A 300 mm racing quadcopter needs a six-inch, two-blade propeller that turns anticlockwise seen from above. Datum: its seat on the motor, z up.

- Stud: 5 mm. Seat: a flat 12 mm boss. There are 7.5 mm between the seat and a 13.5 mm clamping washer.
- Thrust: 4.8 N upward at 13,800 rpm, for at most 0.056 N m.
- Pitch: about 4.5 inches.
- The next rotor's axis is 164 mm away, with a propeller of the same size.
- The top of the arm is 15 mm below the seat.
- Nothing may stand proud on the seat, and the piece must come out close to balance.
- Pilots break propellers often, so each must be cheap.
- Use outdoors, in dry weather.
- 2,000 a year.

Cheap, identical twisted blades call for injection moulding. I use nylon with 30 % glass for stiffness. A blade weighs about 1.8 g with its centre 38 mm out, so at 13,800 rpm it pulls 140 N. On some 15 mm² at the hub that is 9 MPa, before the bending from thrust.

The diameter is 152 mm, which leaves 12 mm to the next disc. Seen from above, the blade is widest at mid-length, about 16.5 mm, and its upright thickness falls from 2.4 mm at the root to 1 mm at the tip. Both edges keep a 0.6 mm land, so the mould fills and the edge doesn't chip at once. Pitch is about 116 mm at the tip and eases toward the root. The tips rise 3.4 mm, away from the arm.

The hub is 13 mm wide with a 5.1 mm bore, and drafts 1 degree both ways from mid-height. The gate sits in a dimple 0.4 mm deep, so its stub clears the seat; an opposite dimple balances it.

The model, in build123d:

```python
"""Propeller CCW."""

from math import hypot, pi, radians, tan
from build123d import *

HUB_D, HUB_H, HUB_BORE, HUB_DRAFT = 13, 7.5, 5.1, 1
GATE_R, DIMPLE_D, DIMPLE_H, DIMPLE_DRAFT = 4.5, 2.6, 0.4, 15  # the gate's stub lies in a dimple, clear of the seat; a second dimple balances it
BLADE_ROWS = [  # radius, leading edge, trailing edge, thickness
    (4.5, 4, 4, 2.4), (10, 4.9, 4.8, 2.4), (17, 6.2, 6, 2.3), (26, 7.2, 7.6, 2.1), (38, 7.7, 8.8, 1.9), (50, 7.4, 8.7, 1.7),
    (60, 6.3, 7.5, 1.5), (68, 4.8, 6.2, 1.3), (73, 2.9, 5.2, 1.1), (76, -0.3, 4.2, 1)]
BLADE_PITCH, BLADE_WASHOUT = 125, 31  # the pitch eases toward the root
BLADE_Z, BLADE_CONING, BLADE_LAND = 3.6, 3.4, 0.6
AEROFOIL = [(0.15, 0.4), (0.4, 0.82), (0.68, 1), (0.88, 0.7)]  # share of chord from the trailing edge, share of camber


def rounded(corners):
    """A polygon from (x, y, corner radius)."""
    with BuildSketch() as sketch:
        with BuildLine():
            FilletPolyline([c[:2] for c in corners], radius=[c[2] for c in corners], close=True)
        make_face()
    face = sketch.face()
    return face if face.normal_at().Z > 0 else -face


def turned(profile):
    """The half section of a round piece, from (radius, height)."""
    return Plane.XZ * rounded([(r, z, 0) for r, z in profile])


def blade_face(radius, across):
    """The height of a blade's flat pressure face."""
    return BLADE_Z + BLADE_CONING * (radius / BLADE_ROWS[-1][0]) ** 2 + across * BLADE_PITCH / (2 * pi * hypot(radius, BLADE_WASHOUT))


def blade_section(radius, lead, trail, thick):
    def point(across, above):
        return across, blade_face(radius, across) + above

    back = [point(-trail + share * (lead + trail), BLADE_LAND + camber * (thick - BLADE_LAND)) for share, camber in AEROFOIL]
    with BuildSketch(Plane.YZ.offset(radius)) as section:
        with BuildLine():
            Polyline(point(-trail, BLADE_LAND), point(-trail, 0), point(lead, 0), point(lead, BLADE_LAND))
            Spline(point(-trail, BLADE_LAND), *back, point(lead, BLADE_LAND))
        make_face()
    return section.sketch


waist, lean = HUB_H / 2, HUB_H / 2 * tan(radians(HUB_DRAFT))
with BuildPart() as blade:
    loft([blade_section(*row) for row in BLADE_ROWS])
with BuildPart() as propeller:
    revolve(turned([(HUB_BORE / 2, 0), (HUB_D / 2 - lean, 0), (HUB_D / 2, waist), (HUB_D / 2 - lean, HUB_H), (HUB_BORE / 2, HUB_H)]), Axis.Z)
    with PolarLocations(0, 2):
        add(blade.part)
    with BuildSketch():
        with PolarLocations(GATE_R, 2, start_angle=90):
            Circle(DIMPLE_D / 2)
    extrude(amount=DIMPLE_H, taper=DIMPLE_DRAFT, mode=Mode.SUBTRACT)

result = propeller.part
```
